A steering gear comes up through a hatch in a truck's cab floor. Two covers, meeting in the column's plane, keep mud out and feet off it; this is the left one. Datum: the hatch's front edge in that plane, on the steel floor; x rearward, z up.

- Hatch: x 0 to 250, reaching 195 to the left.
- Gear: up to z 135.
- Column: 50 mm across, leaning 20° rearward, its axis at x 130 at z 148.
- A 15 mm floor board lies behind the hatch from x 250.
- Fixing points: M6 at x -21, 90 and 180 to the left.
- A separate plate closes the left end, 200 from the plane.
- It must come off with the column in place and stand a driver's boot.
- 60 a year.

Because the column stays put, the cover can only part in the column's plane. This half therefore ends there with a half-round notch, cut to a 60 mm circle. The leaning 50 mm column makes an oval of 53, which leaves about 2 mm at the tightest.

It is one strip of 3.42 mm S235, 200 mm wide, laser-cut and folded to a 4 mm inside radius into a foot, a front wall, a top and a rear wall. The top stands at z 148 and clears the gear by nearly 10 mm. Front and rear walls each lap 5 mm past the hatch.

The foot turns forward along the steel floor for 28 mm and has two 6.6 mm holes for the screws. The rear wall is shorter and ends on the floor board, at z 15. It needs no screws there, since the folded section holds it down from the front. The end plate is welded on and stiffens the left end. Its designer is asked to round its two upper corners to 7.4 mm, as the cover's bends are outside; at 4.4 mm they would stand over 1 mm proud.

The edge at the column stays free, so the boot sets the sheet's thickness. A driver's 1000 N in the middle of the top's 260 mm span, even with both ends held rigid by the walls, makes 1000 x 260 / 8 = 32,500 N mm. The notch leaves 170 mm of width. In 1.9 mm sheet that is only 102 mm³, and the stress would be about 320 MPa, where S235 yields at 235. The 3.42 mm sheet gives 331 mm³ and 196 MPa even if the ends are free to turn (65,000 N mm).

CAD program (CadQuery, mm):

```python
"""Left hood, in the truck's coordinates: x rearward, -y to the left, z up. The brief's datum lies at x -1085, y -350, z 629.66."""

from math import radians, tan
import cadquery as cq

THIN = 1.9
SHEET = 2.66
STOUT = 3.42
STRAP = 4.76
BEND_R = {THIN: 2.5, SHEET: 3.5, STOUT: 4, STRAP: 6}
CLEAR = {3: 3.4, 4: 4.5, 5: 5.5, 6: 6.6, 8: 9, 10: 11, 12: 13.5, 14: 15.5, 16: 17.5}
RAIL_Z = 627
FLOOR_TOP = RAIL_Z + SHEET
BOARD_T = 15
GEAR_HATCH, HOOD_LAP, HOOD_Z, HOOD_BOLTS = (-1085, -835, -545, -285), 5, 778, [(-1106, y) for y in (-530, -440, -335, -295)]
DRIVER_Y = -350
WORM = (-995, 668)
RAKE = 20

HOOD_X, HOOD_Y = ((GEAR_HATCH[k] - HOOD_LAP, GEAR_HATCH[k + 1] + HOOD_LAP) for k in (0, 2))
left = HOOD_Y[0]
right = DRIVER_Y

foot = [(HOOD_X[0] - 28, FLOOR_TOP + STOUT), (HOOD_X[0], FLOOR_TOP + STOUT)]
outer = [(HOOD_X[0], HOOD_Z), (HOOD_X[1], HOOD_Z)]
inner = [(HOOD_X[0] + STOUT, HOOD_Z - STOUT), (HOOD_X[1] - STOUT, HOOD_Z - STOUT)]
heel = (HOOD_X[0] + STOUT, FLOOR_TOP)

# bears a boot beside the notch
hood = (
    cq.Workplane("XZ", origin=(0, right, 0))
    .polyline([
        *foot,
        *outer,
        (HOOD_X[1], FLOOR_TOP + BOARD_T),
        (HOOD_X[1] - STOUT, FLOOR_TOP + BOARD_T),
        *inner[::-1],
        heel,
        (HOOD_X[0] - 28, FLOOR_TOP),
    ])
    .close()
    .extrude(right - left)
)

# the bends, inside and outside
for radius, corners in (
    (BEND_R[STOUT], [foot[1], *inner]),
    (BEND_R[STOUT] + STOUT, [heel, *outer]),
):
    for x, z in corners:
        corner = cq.selectors.NearestToPointSelector((x, (left + right) / 2, z))
        hood = hood.edges(corner).fillet(radius)

notch = (WORM[0] + (HOOD_Z - WORM[1]) * tan(radians(RAKE)), DRIVER_Y)
hood = hood.cut(cq.Workplane("XY").pushPoints([notch]).circle(60 / 2).extrude(HOOD_Z + 10))
hood = hood.cut(cq.Workplane("XY").pushPoints(HOOD_BOLTS).circle(CLEAR[6] / 2).extrude(HOOD_Z + 10))

result = hood
```
